A thumb presses this cover to switch an underwater vacuum on and off, and it must keep the water out at 2 m. Take its seat on the housing as height zero. The seat is a round recess 23.2 mm across, where a fixed ring with a 19.2 mm eye clamps the cover's edge down to 1.6 mm. The ring's top is at 4.5 mm. The switch's key lies on the axis, with its top at -5.2 mm. It needs 6.5 N over 1 mm, and 0.6 mm of idle gap must remain above it. The hole below the seat is 17.5 mm across. Water pressure alone must never work the switch. Chlorine, sun and wet hands; 50,000 a year.

Cover and seal are one piece of silicone, so no plunger has to slide through a seal. The rim is 22.2 mm across and 2 mm thick. Clamped to 1.6 mm it is squeezed by a fifth, which seals it.

The dome is 18.8 mm across and its top stands 1.5 mm above the ring, so a thumb finds it. The roof is 1.2 mm thick round a firmer middle, and a post reaches down to -4.6 mm, leaving the 0.6 mm gap.

Water pushes on roughly the circle midway between post and dome wall, 11.7 mm across. At 2 m that is 107 mm² × 0.02 MPa = 2.1 N, a third of what the switch needs.

The piece is pressed in a shut mould that parts at the rim's underside, so the flash lies at the edge. The dome's own stiffness adds to the thumb's force and is to be tested.

The model, in FreeCAD:

```python
"""Button. Soft dome with a sealing rim and a post; z = 0 is its seat."""

import math
import FreeCAD as App
import Part
from FreeCAD import Vector

BUTTON_D = 18.8
BUTTON_TRAVEL = 1
BUTTON_SEAT = 31.5
BUTTON_RIM_T = 2
BUTTON_TOP = 37.5
BOARD_Y = 8
BOARD_T = 1.6
SWITCH_H = 4
KEY_CAP_H = 11.5
KEY_GAP = 0.6


def outline(corners):
    """A face through corners (u, v), rounded where they are (u, v, radius)."""
    points = [Vector(corner[0], 0, corner[1]) for corner in corners]
    runs = []
    for before, point, after, corner in zip(points[-1:] + points[:-1], points, points[1:] + points[:1], corners):
        if len(corner) == 2:
            runs.append([point])
            continue
        a, b = (before - point).normalize(), (after - point).normalize()
        half, r = a.getAngle(b) / 2, corner[2]
        runs.append([point + a * (r / math.tan(half)), point + (a + b).normalize() * (r / math.sin(half) - r), point + b * (r / math.tan(half))])
    edges = []
    for run, following in zip(runs, runs[1:] + runs[:1]):
        if len(run) == 3:
            edges.append(Part.Arc(*run).toShape())
        edges.append(Part.LineSegment(run[-1], following[0]).toShape())
    return Part.Face(Part.Wire(edges))


KEY_Z = BOARD_T + SWITCH_H + 0.2 + BUTTON_TRAVEL  # from the underside of the switch's circuit board to the lower end of the cap on the switch's key
KEY_TOP = BOARD_Y + KEY_Z + KEY_CAP_H

r, top, post = BUTTON_D / 2, BUTTON_TOP - BUTTON_SEAT, KEY_TOP + KEY_GAP - BUTTON_SEAT
profile = outline([(0, post), (3, post, 0.5), (3.4, top - 1.9, 0.6), (r - 1.1, top - 1.9, 0.8), (r - 1, 0), (r + 1.7, 0), (r + 1.7, BUTTON_RIM_T), (r, BUTTON_RIM_T),
                   (r - 0.1, top - 0.7, 1.6), (5.6, top - 0.7), (5, top, 0.8), (0, top)])
button = profile.revolve(Vector(0, 0, 0), Vector(0, 0, 1), 360)

result = button
Part.show(result)
```
